Please design one half of the long inner member of a profile machining centre's bed. It carries the inner ends of the sliding clamps.

Take the front end as y = 0 and the member's centre line as x = 0. The front end butts on the bed's end member. The other end, at y = 3,334, butts on the second half, which is the same piece turned round by 180 degrees. Top and underside lie flush with cross members 220 high. A clamp track 100 wide lies on top, held by M6 screws at y = 49, 489, 929, 1,369, 1,799, 2,239, 2,679 and 3,119, alternately at x = +30 and −30. The screws reach 8 below the top face.

One clamp can put 2 kN anywhere between leg frames 1,690 apart. Sag should stay under 0.1 mm. Indoor use, with chips and coolant mist. We need 80 a year.

Sag governs here, not strength. A rectangular tube of 120 x 220 x 8 in S235 has about 30 million mm⁴ upright, so 2 kN in mid-span gives 2,000 x 1,690³ / (48 x 210,000 x 30 million) = 0.03 mm. The stress is about 3 MPa.

The height of 220 follows the cross members. A cold-formed 8 mm wall has outside corners of 16 to 24, more than the 12 drawn, so 120 of width gives the 100 mm track 72 to 88 of flat to lie on. That still takes in its screws, 30 to either side. The 8 mm wall also gives the M6 screws their full 8 mm of thread, so no nuts or welded bosses are needed inside a closed tube.

The piece is sawn square to 3,334 and its eight holes are drilled and tapped in a jig. Their alternating pattern matches itself when the piece is turned round, so one drawing and one jig serve both halves. A 6.5 mm vent in the underside lets hot air out while the ends are welded shut.

CAD program (CadQuery, mm):

```python
"""Stringer. The origin is the middle of the tube: the front end, y = 0 in the brief, is at y = -1667 here."""

import cadquery as cq

BED_L = 7000
END_T = 6
CROSS = (160, 220, 8)
STRINGER = (120, 220, 8)
STRINGER_L = BED_L / 2 - END_T - CROSS[0]
TRACK_L = BED_L / 4
TRACK_HOLES = [(30, -660), (-30, -220), (30, 220), (-30, 660)]
TRACK_Y = [(k + 0.5) * TRACK_L for k in range(4)]


def tube(section, length):
    """A cold-formed hollow section along y about the origin, with a vent for welding in its underside."""
    width, height, wall = section
    bore = (
        cq.Workplane("XY")
        .box(width - 2 * wall, length, height - 2 * wall)
        .edges("|Y")
        .fillet(0.5 * wall)
    )
    return (
        cq.Workplane("XY")
        .box(width, length, height)
        .edges("|Y")
        .fillet(1.5 * wall)
        .cut(bore)
        .faces("<Z")
        .workplane(origin=(0, 0, 0))
        .hole(6.5, wall)
    )


def track_holes(x):
    return [(x + dx, middle + dy) for middle in TRACK_Y for dx, dy in TRACK_HOLES]


result = (
    tube(STRINGER, STRINGER_L)
    .faces(">Z")
    .workplane(origin=(0, 0, 0))
    .pushPoints([(x, y - (BED_L - STRINGER_L) / 2) for x, y in track_holes(0) if y < BED_L / 2])
    .hole(6, STRINGER[2])
)
```
